At the back of a forging robot's base, power and signal cables enter through a box that keeps scale and spray off them; 120 are needed a year. Heights count from the base's underside, and sideways sizes from its centre line. The box mounts on a flat vertical face with M8 threads at ±95 mm, 55 and 145 mm high, an M8 earth thread at −95 mm, 100 mm high, and a cable opening 130 × 70 mm centred 100 mm high. A separate cover, 566 mm wide, carries the connectors and closes front and top. The inside of its front lies 182 mm from the base's face, and its M4 screws sit at ±266 mm, 45 and 150 mm high. The underside of its top is 201 mm high. The floor plate lies 50 mm below the base's underside.

The cover closes front and top, so this piece only needs a back, two sides and a bottom. All of them fold from one laser-cut blank of 3 mm S235, which needs no tooling at 120 a year. Powder coat protects it from the wet graphite.

The back repeats the base's cable opening, with four 9 mm holes for the mounting screws and a fifth for the earth screw. The sides stand 566 mm apart outside, flush with the cover. Their front edges turn inward as lips with 22 mm of flat, whose outer faces lie 182 mm from the base and carry the cover. The M4 threads are cut straight into these lips: 3 mm holds about four turns, enough for a cover that bears little load. The walls stop at 198 mm, 3 mm under the cover's top, so the cover seats with its front and not on their top edges.

Wet graphite conducts, and it can short the power contacts inside, so the corners are closed too. The lips run from 19.1 to 198 mm, the full height of the sides. Lips that ended at 162 mm, above the upper screws, would leave a hole 6 mm wide and 36 mm high at each front corner. The flats of the sides reach down to 19.1 mm and the bottom is 559.8 mm wide, so their edges meet within 0.2 mm; flats no longer than the bends would leave a 4 mm slit along each side. Before the powder coat, a weld closes these edges and fills the small hole that the bends leave at each lower back corner. It is ground flush at the front, where the cover seats. The bottom is folded before the sides, because the lips would stop it from being bent past square to allow for springback.

The 3 mm under the cover's top would still let spray in along the back and both sides. The cover's designer is asked for a strip of soft closed-cell foam there, 5 mm thick and 15 mm wide, stuck under the top from its outer edge inward and right up to the front. The walls press it down to 3 mm.

The model, in build123d:

```python
"""Connector housing. z counts from the base's underside and y from its centre line; the base's face lies at x = -366, and the box stands out from it toward -x."""

import math
from typing import NamedTuple
from build123d import *

DRILL_POINT, JIG_POINT = 140, 118
PITCH = {3: 0.5, 4: 0.7, 5: 0.8, 6: 1, 8: 1.25, 10: 1.5, 12: 1.75, 16: 2, 20: 2.5, 24: 3}
CLEAR = {3: 3.4, 4: 4.5, 5: 5.5, 6: 6.6, 8: 9, 10: 11, 12: 13.5, 16: 17.5, 20: 22}
SINK = {4: 8, 5: 10, 6: 11, 8: 15, 10: 18, 12: 20, 16: 26}
LUG_GRIP = 1.5


def grid(us, vs):
    return [(u, v) for u in us for v in vs]


class Facing(NamedTuple):
    """A face square to an axis: the way it looks, and where it lies. Points on it are (x, y), (x, z) or (y, z)."""
    way: str
    at: float

    @property
    def out(self):
        return Vector(*(float(self.way[0] + "1") * (axis == self.way[1]) for axis in "XYZ"))

    @property
    def plane(self):
        return {"X": Plane.YZ.offset(self.at), "Y": Plane.XZ.offset(-self.at), "Z": Plane.XY.offset(self.at)}[self.way[1]]

    def sunk(self, depth):
        return Facing(self.way, self.at - depth * float(self.way[0] + "1"))

    def spot(self, point=(0, 0)):
        return Location(Plane(self.plane.from_local_coords(point), self.plane.x_dir, self.out))

    def spots(self, points):
        return [self.spot(p) for p in points]


class Screws(NamedTuple):
    """A set of screws: the side that their heads bear on, where, their size, and the metal that they clamp."""
    side: Facing
    points: list
    size: int
    length: int
    grip: float
    standard: str = "ISO4762"

    @property
    def places(self):
        return self.side.spots(self.points)

    @property
    def reach(self):
        return math.ceil(self.length - self.grip + 2 * PITCH[self.size])

    def holes(self):
        return [disc(CLEAR[self.size], p) for p in self.points]

    def clearance(self, sink=0, through=None):
        """Their holes in the piece that they clamp, counterbored by sink."""
        if sink:
            spotfaced(self.side.sunk(-sink), self.points, SINK[self.size], sink)
        drilled(self.side, self.points, CLEAR[self.size], (through or self.grip) + 0.5)

    def clearance_from_seat(self):
        seat = self.side.sunk(self.grip)
        drilled(Facing({"+": "-", "-": "+"}[seat.way[0]] + seat.way[1], seat.at), self.points, CLEAR[self.size], self.grip + 0.5)

    def notches(self, corners, depth):
        """Room for their heads, open toward the rim of a cover with these corners."""
        rim = outline(*corners).outer_wire()
        ends = [2 * rim.closest_points(Vertex(*p, 0))[0] - Vector(*p) for p in self.points]
        pocket(self.side.sunk(-depth), [slot(p, (end.X, end.Y), SINK[self.size] + 2) for p, end in zip(self.points, ends)], depth)

    def threads(self):
        tapped(self.side.sunk(self.grip), self.points, self.size, self.reach)

    def sockets(self):
        """Their tapped holes in a bought piece."""
        return [at * sleeve(0, self.size, -self.reach, 0) for at in self.side.sunk(self.grip).spots(self.points)]

    def bores(self):
        """Their holes through a bought piece."""
        return [at * sleeve(0, CLEAR[self.size], -self.grip, 0) for at in self.places]


BASE_BACK, BASE_PORT_Z = -366, 100
PLUG_BOX_HALF, PLUG_BOX_DEPTH, PLUG_BOX_Z, PLUG_BOX_T = 283, 185, (16, 204), 3
PLUG_BOX_SCREWS = Screws(Facing("-X", BASE_BACK - PLUG_BOX_T), grid((-95, 95), (55, 145)), 8, 20, PLUG_BOX_T)
BASE_EARTH = Screws(PLUG_BOX_SCREWS.side.sunk(-LUG_GRIP), [(-95, 100)], 8, 16, PLUG_BOX_T + LUG_GRIP)
PLUG_BOX_END = BASE_BACK - PLUG_BOX_DEPTH
PLUG_PLATE_SCREWS = Screws(Facing("-X", PLUG_BOX_END), grid((-266, 266), (45, 150)), 4, 10, PLUG_BOX_T, "ISO7380")
FEATURES = []  # the flats, bends and cuts of the piece, in order


def note(kind, **sizes):
    FEATURES.append(dict(kind=kind, **sizes))


def outline(*corners, r=0):
    """A closed sketch through corners (u, v) or (u, v, radius). A radius that has no room is made smaller."""
    if sum(a[0] * b[1] - a[1] * b[0] for a, b in zip(corners, corners[1:] + corners[:1])) < 0:
        corners = corners[::-1]
    points, count = [Vector(*c[:2]) for c in corners], len(corners)
    runs = [points[(k + 1) % count] - points[k] for k in range(count)]
    turns = [math.radians(abs(runs[k - 1].get_angle(runs[k]))) for k in range(count)]
    backs = [(c[2] if len(c) > 2 else r) * math.tan(turn / 2) for c, turn in zip(corners, turns)]
    rooms = [min(1, (run.length - 0.2) / (backs[k] + backs[(k + 1) % count] + 1e-9)) for k, run in enumerate(runs)]
    bends = []
    for k, point in enumerate(points):
        back, into, away = backs[k] * max(0, min(rooms[k - 1], rooms[k])), runs[k - 1].normalized(), runs[k].normalized()
        bends.append([point - into * back, point + (away - into).normalized() * back * math.tan(turns[k] / 4), point + away * back] if back > 1e-3 else [point])
    edges = []
    for bend, after in zip(bends, bends[1:] + bends[:1]):
        edges += [Edge.make_three_point_arc(*bend)] if len(bend) > 1 else []
        edges.append(Edge.make_line(bend[-1], after[0]))
    return Face(Wire(edges))


def oblong(u0, u1, v0, v1, r=0):
    return outline((u0, v0), (u1, v0), (u1, v1), (u0, v1), r=r)


def disc(d, centre=(0, 0)):
    return Face(Wire.make_circle(d / 2, Plane((*centre, 0))))


def slot(start, end, width):
    way = (Vector(*end) - Vector(*start)).normalized() * (width / 2)
    a, b, side = Vector(*start), Vector(*end), Vector(-way.Y, way.X)
    return Face(Wire([Edge.make_line(a - side, b - side), Edge.make_three_point_arc(b - side, b + way, b + side), Edge.make_line(b + side, a + side), Edge.make_three_point_arc(a + side, a - way, a - side)]))


def pierced(shape, *openings):
    return Face(shape.outer_wire(), shape.inner_wires() + [o.outer_wire() for o in openings])


def prism(side, shape, height, taper=0):
    """The sketch, drawn out of that side (into it, if the height is negative)."""
    laid = side.plane * shape
    if taper:
        far = side.sunk(-height).plane * Face(shape.outer_wire().offset_2d(-abs(height) * math.tan(math.radians(taper)), Kind.INTERSECTION))
        return Solid.make_loft([laid.outer_wire(), far.outer_wire()], ruled=True)
    return Solid.extrude(laid, side.out * height)


def spun(*profile, r=0):
    """The profile (radius, z), revolved about Z."""
    return Solid.revolve(Plane.XZ * outline(*profile, r=r), 360, Axis.Z)


def sleeve(bore_d, d, z0, z1):
    return spun((bore_d / 2, z0), (d / 2, z0), (d / 2, z1), (bore_d / 2, z1))


def remove(solids):
    add(solids, mode=Mode.SUBTRACT)


def pocket(side, shapes, depth, tool=None):
    remove([prism(side, shape, -depth) for shape in shapes])
    note("pocket", side=side, shapes=shapes, depth=depth, tool=tool)


def drill_point(side, d, depth):
    return [(d / 2, -depth), (0, -depth - d / 2 / math.tan(math.radians((DRILL_POINT if side.way else JIG_POINT) / 2)))]


def drilled(side, points, d, depth, reamed=False):
    tool = spun((0, 0), (d / 2, 0), *([(d / 2, -depth), (d / 2 - 0.1, -depth), *drill_point(side, d - 0.2, depth + 2)] if reamed else drill_point(side, d, depth)))
    remove([at * tool for at in side.spots(points)])
    note("drill", side=side, points=points, d=d, depth=depth, reamed=reamed)


def spotfaced(side, points, d, depth):
    remove([at * sleeve(0, d, -depth, 0) for at in side.spots(points)])
    note("spotface", side=side, points=points, d=d, depth=depth)


def tapped(side, points, size, depth, pitch=None):
    step = pitch or PITCH[size]
    core = round((size - step) * 20) / 20
    tool = spun((0, 0), (size / 2, 0), (size / 2, -depth), (core / 2, -depth), *drill_point(side, core, depth + 2 * step))
    remove([at * tool for at in side.spots(points)])
    note("tap", side=side, points=points, size=size, depth=depth, pitch=step, core=core)


class Leaf(NamedTuple):
    """A flat of a sheet piece: the side that it is drawn on, where it lies in the piece and in the blank, and its outline there."""
    side: Facing
    bent: Location
    flat: Location
    shape: Face
    t: float


def laid_flat(place, side, shape):
    local = place.inverse() * (side.plane * shape)
    return Pos(0, 0, -local.center().Z) * local


def sheet(side, shape, t):
    """The flat that stays on the brake's table, drawn out of that side."""
    extrude(side.plane * shape, t, dir=side.out)
    leaf = Leaf(side, side.spot(), Location(), laid_flat(side.spot(), side, shape), t)
    note("sheet", leaf=leaf)
    return leaf


def flange(leaf, start, end, side, shape):
    """A flange with that outline on that side, bent from the leaf's edge between start and end; the inner radius is one thickness."""
    t, local = leaf.t, lambda point: (leaf.bent.inverse() * Pos(point)).position
    a, b = (Vector(*tuple(local(leaf.side.plane.from_local_coords(p)))[:2]) for p in (start, end))
    if leaf.shape.is_inside((a + b) / 2 + Vector(0, 0, 0.1).cross((b - a).normalized())):
        a, b = b, a
    edge, length = Location(Plane(a, b - a, (0, 0, 1))), (b - a).length
    drawn = (leaf.bent * edge).inverse() * (side.plane * shape)
    way = drawn.normal_at().cross(Vector(1, 0, 0))
    way *= math.copysign(1, way.dot(drawn.center()))
    angle = round(math.degrees(math.atan2(way.Z, way.Y)), 3)
    height = 2 * t if angle > 0 else -t
    corner = Solid.revolve(Plane.XZ * oblong(0, length, 0, t), abs(angle), Axis((0, 0, height), (math.copysign(1, angle), 0, 0)))
    allowance = math.radians(abs(angle)) * 1.38 * t
    bent = leaf.bent * edge * Pos(0, 0, height) * Rot(angle, 0, 0) * Pos(0, 0, -height)
    new = Leaf(side, bent, leaf.flat * edge * Pos(0, allowance), laid_flat(bent, side, shape), t)
    add([leaf.bent * edge * corner, bent * Solid.extrude(new.shape, (0, 0, t))])
    note("flange", leaf=new, length=length, allowance=allowance, angle=angle)
    return new


t, half, (low, high) = PLUG_BOX_T, PLUG_BOX_HALF, PLUG_BOX_Z
front, back, top = BASE_BACK - 2 * t, PLUG_BOX_END + 3 * t, high - 2 * t
lap = t + 0.1  # from the outside to the lower edges, which meet there and are welded
with BuildPart() as housing:
    wall = sheet(Facing("-X", BASE_BACK), pierced(oblong(2 * t - half, half - 2 * t, low + 2 * t, top), oblong(-65, 65, BASE_PORT_Z - 35, BASE_PORT_Z + 35, 20), *PLUG_BOX_SCREWS.holes(), *BASE_EARTH.holes()), t)
    for s in (1, -1):
        edge = s * (half - 2 * t)
        side = flange(wall, (edge, low + 2 * t), (edge, top), Facing("+Y", s * half), oblong(back, front, low + lap, top))
        flange(side, (back, low + lap), (back, top), Facing("-X", back - 2 * t), oblong(edge - s * 22, edge, low + lap, top))
    flange(wall, (2 * t - half, low + 2 * t), (half - 2 * t, low + 2 * t), Facing("-Z", low), oblong(back - 2 * t, front, lap - half, half - lap))
    PLUG_PLATE_SCREWS.threads()

result = housing.part
```
